A storage machine's opening, 2,720 mm wide, is shut by two sliding leaves that balance each other on ropes; this is the upper one, whose lower edge meets the other leaf 345 mm below the opening's top, and which a person lifts 305 mm by hand. Its ends carry plastic sliders, 20 mm thick and 20 mm wide, in guides whose webs are 2,802 mm apart; two ropes with M3 studs pull on its top edge, 2,715 mm apart. It also takes a 40 x 15 mm box rail, 2,560 mm long, welded along its inside to stiffen it, two bow handles with screws 96 mm apart, and a 19 mm cam lock with 16 mm flats, whose hook swings down and grips with its tip 32 mm below the lock's axis, under the other leaf's edge; indoors, 120 a year.

The leaf is wide, low and lifted by hand, so it is a pan of 1 mm DC01, laser cut and folded, of about 8.5 kg. Flanges on all four sides make it 19 mm deep, 1 mm less than its sliders. At 2,760 mm long it leaves 1 mm between slider and web at each end. At 352 mm high it laps the opening's top by 7 mm.

The handles decide whether it jams. They sit 200 mm either side of the middle. A pull on one of them presses the 352 mm high sliders into their guides, and with friction of 0.25 that costs 2 x 0.25 x 200 / 352 = 28% of the pull. At the leaf's ends the friction would exceed the pull.

The lock's hole has flats against turning and lies 30 mm above the lower edge, so the hook's tip grips 1.8 mm below it, and clears the other leaf's 1 mm flange by 0.8 mm. A notch in the lower flange lets the hook swing through. The end flanges are drilled for the sliders and the top flange for the studs.

The part in CadQuery (millimetres):

```python
"""Door leaf. The upper leaf, with the holes for the ropes' studs, the handles and the lock.
The origin is the middle of its front face; seen from the front, x points left, y up and z away."""

import cadquery as cq

SKIN = 1
SKIN_BEND = 4  # the inside radius of the folds
HANDLE_PITCH = 96
LEAF_X = 1380
LEAF_H = 352
LEAF_T = 20
SLIDER_SCREW = 120
DOOR_HANDLE = (200, 10)  # from the middle, and up from the lower edge; so near the middle a pull cannot jam the leaf
LOCK_RISE = 30
LOCK_D = 19
LOCK_FLATS = 16
LOCK_DEEP = 11.5
HOOK_W = 14
HOOK_R = (36, 44)
PULLEY_X = 1377
PULLEY_R = 19.5


def trough(plane, width, depth, t, r):
    """The section of a sheet folded up at both sides; the inside radius is r."""
    w, outer = width / 2, r + t
    return (
        cq.Workplane(plane)
        .moveTo(-w, depth)
        .lineTo(-w, outer)
        .tangentArcPoint((outer, -outer))
        .lineTo(w - outer, 0)
        .tangentArcPoint((outer, outer))
        .lineTo(w, depth)
        .lineTo(w - t, depth)
        .lineTo(w - t, outer)
        .tangentArcPoint((-r, -r))
        .lineTo(-w + outer, t)
        .tangentArcPoint((-r, r))
        .lineTo(-w + t, depth)
        .close()
    )


def handle_screws(x, y):
    """Those of a pair of handles."""
    return [(s * x + k * HANDLE_PITCH / 2, y) for s in (1, -1) for k in (-1, 1)]


# A pan whose lower edge meets the other leaf, and is notched there for the lock's hook.
sides = trough("XZ", 2 * LEAF_X, LEAF_T - 1, SKIN, SKIN_BEND).extrude(LEAF_H / 2 - SKIN_BEND - SKIN, both=True)
edges = trough("YZ", LEAF_H, LEAF_T - 1, SKIN, SKIN_BEND).extrude(LEAF_X - SKIN_BEND - SKIN, both=True)
slider_screws = (
    cq.Workplane("YZ")
    .pushPoints([(k * SLIDER_SCREW, LEAF_T / 2 + 0.5) for k in (-1, 1)])
    .circle(4.5 / 2)
    .extrude(LEAF_X, both=True)
)
hook_notch = (
    cq.Workplane("XZ")
    .moveTo(-HOOK_W / 2 - 2, LOCK_DEEP - 1.5)
    .rect(HOOK_R[0] + HOOK_W / 2 + 2, LEAF_T - (LOCK_DEEP - 1.5), centered=False)
    .extrude(LEAF_H)
)
leaf = sides.union(edges).cut(slider_screws).cut(hook_notch)

rope_studs = (
    cq.Workplane("XZ")
    .pushPoints([(k * (PULLEY_X - PULLEY_R), LEAF_T / 2 - 0.5) for k in (-1, 1)])
    .circle(3.4 / 2)
    .extrude(-LEAF_H)
)
handle_holes = (
    cq.Workplane("XY")
    .pushPoints(handle_screws(DOOR_HANDLE[0], DOOR_HANDLE[1] - LEAF_H / 2))
    .circle(4.5 / 2)
    .extrude(SKIN)
)
lock_at = cq.Workplane("XY", origin=(0, LOCK_RISE - LEAF_H / 2, 0))
lock_hole = (
    lock_at.circle(LOCK_D / 2 + 0.1)
    .extrude(SKIN)
    .intersect(lock_at.rect(LOCK_FLATS + 0.2, 2 * LOCK_D).extrude(SKIN))
)

result = leaf.cut(rope_studs).cut(handle_holes).cut(lock_hole)
```
